To change a motor between 230 and 460 V, a fitter moves small conductors among nine M4 studs that stand in a square grid at 17.5 mm pitch; each conductor joins two neighbours and carries 2.7 A. Insulating barriers leave a lane 16 mm wide along each phase, and in the row where the phases are bridged they end 5.2 mm from the stud centres. Two conductors may lie on one stud under the same nut, studs without any take 0.8 mm washers in their place, the closed terminal box keeps splashes out, and 60,000 conductors are needed a year.

Any conductor should fit any two neighbouring studs, either way up, so it is a flat strip with two equal holes and round ends. Brass C260 conducts well and does not rust. At 60,000 a year, a compound die that cuts outline and holes in one stroke pays off, and it keeps the holes true to the edge.

- **Holes:** 4.5 mm at 17.5 mm pitch. They clear the 4 mm studs by 0.25 mm a side, so the link drops on without force.
- **Width:** 9 mm. Where it bridges the phases, it passes the barriers' ends with 5.2 − 4.5 = 0.7 mm to spare.
- **Thickness:** 0.8 mm, the same as the washers, so a washer takes up the height of one link.
- **Current:** the weakest section, across a hole, is (9 − 4.5) × 0.8 = 3.6 mm². At 2.7 A that is 0.75 A/mm², which hardly warms it.

The part in CadQuery (millimetres):

```python
"""Link."""

import cadquery as cq

TERMINAL_PITCH = 17.5
LINK_W = 9
LINK_T = 0.8
M4_CLEAR = 4.5

result = (
    cq.Workplane("XY")
    .slot2D(TERMINAL_PITCH + LINK_W, LINK_W)
    .extrude(LINK_T)
    .pushPoints([(-TERMINAL_PITCH / 2, 0), (TERMINAL_PITCH / 2, 0)])
    .circle(M4_CLEAR / 2)
    .cutBlind(LINK_T)
)
```
